- Drives a hollow shaft that swings an arm or turns a head, in a small humanoid robot.
- Shaft: 25 mm, with a 5 mm key 12 mm long that stands 2 mm proud.
- Along the shaft: a bearing's inner ring, 28.8 mm outside, lies at z = 0. A circlip holds at z = 14.5. Only the inner ring may be touched.
- Pinion: module 1.5, 24 teeth, 20°, steady on its own bearing; 45 mm between centres, its teeth from z 4.5 to 14.5.
- Ratio: 1.5 to 1, slower.
- End stop: a 6 mm pin, 19.5 mm from the axis, has to reach 10 mm beyond the teeth on the circlip's side. It stands 120° from the key, one way or the other, depending on where the drive sits.
- Torque: 15.1 N m at stall. Greased, indoors.
- 75 a year.

A ratio of 1.5 on a 24-tooth pinion gives 36 teeth, 54 mm on the pitch circle, which fits the 45 mm centres.

At stall the teeth carry 15.1/0.027 = 560 N. Over a 10 mm face at module 1.5 the root sees 560/(10 x 1.5 x 0.38) = 98 MPa. Brass C360 takes that, turns and hobs easily and runs well in grease. The teeth are cut 0.1 mm thin for backlash.

A hub 28.5 mm across and 4.5 mm long reaches the bearing. It is just smaller than the inner ring, so it rubs on nothing else, and the circlip closes the stack.

The keyway runs right through, as broaching needs, and slits the thin hub. The key's straight 7 mm presses with 15.1/0.0125 = 1,210 N, or 1,210/(7 x 2) = 86 MPa.

Two 6 mm holes, at 120° either side of the key, let one gear serve every drive; only one gets a pin. They leave 2.6 mm to the tooth roots.

CAD program (CadQuery, mm):

```python
"""Gear. Its z runs against the brief's: the hub meets the bearing at z = -3.5, and the circlip holds at z = -18."""

import math
import cadquery as cq

KEY5 = (5, 3, 2.3)  # DIN 6885: width, depth in the shaft, depth in the hub
LEAD_IN = 0.5
MODULE = 1.5
GEAR_TEETH = 36
BACKLASH = 0.1
GEAR_FRONT, GEAR_BACK, GEAR_HUB = -8, -18, 28.5
B6805_BORE = 25
SPIGOT_L = 3.5
END_PIN = (6, 20)
END_R = 19.5
END_HOLES = {1: 120, -1: 240}


def at(r, a):
    return (r * math.cos(a), r * math.sin(a))


def gear_face(teeth, z, backlash=BACKLASH):
    """Involute teeth of 20 degrees, the first on +x."""
    pitch = MODULE * teeth / 2
    base, tip, root = pitch * math.cos(math.radians(20)), pitch + MODULE, pitch - 1.25 * MODULE

    def involute(r):
        a = math.acos(min(base / r, 1))
        return math.tan(a) - a

    def half(r):
        return (math.pi * MODULE / 2 - backlash) / (2 * pitch) + involute(pitch) - involute(r)

    start, step = max(base, root + 0.4 * MODULE), 2 * math.pi / teeth
    mid = (start + tip) / 2
    foot = half(start) + 0.12 * MODULE / root
    face = cq.Workplane("XY", origin=(0, 0, z)).moveTo(*at(root, -foot))
    for k in range(teeth):
        middle = k * step
        if k:
            face = face.lineTo(*at(root, middle - foot))
        face = (
            face.lineTo(*at(start, middle - half(start)))
            .threePointArc(at(mid, middle - half(mid)), at(tip, middle - half(tip)))
            .lineTo(*at(tip, middle + half(tip)))
            .threePointArc(at(mid, middle + half(mid)), at(start, middle + half(start)))
            .lineTo(*at(root, middle + foot))
        )
    return face.close()


def keyway(key, radius, start, end):
    width, _, proud = key
    return (
        cq.Workplane("XY", origin=(0, 0, start))
        .box(radius + proud, width, end - start, centered=(False, True, False))
    )


GEAR_BORE = B6805_BORE
END_SPOTS = {sense: at(END_R, math.radians(angle)) for sense, angle in END_HOLES.items()}

gear = (
    gear_face(GEAR_TEETH, GEAR_BACK)
    .extrude(GEAR_FRONT - GEAR_BACK)
    .faces(">Z")
    .workplane(origin=(0, 0, 0))
    .circle(GEAR_HUB / 2)
    .extrude(-SPIGOT_L - GEAR_FRONT)
    .faces(">Z")
    .workplane(origin=(0, 0, 0))
    .hole(GEAR_BORE)
)
gear = (
    gear.edges("%CIRCLE")
    .filter(lambda e: e.IsClosed() and e.radius() < GEAR_HUB / 2 - 1)
    .chamfer(LEAD_IN)
)
gear = (
    gear.faces(">Z")
    .workplane(origin=(0, 0, 0))
    .pushPoints(list(END_SPOTS.values()))
    .hole(END_PIN[0])
    .cut(keyway(KEY5, B6805_BORE / 2, GEAR_BACK, 0))
)

result = gear
```
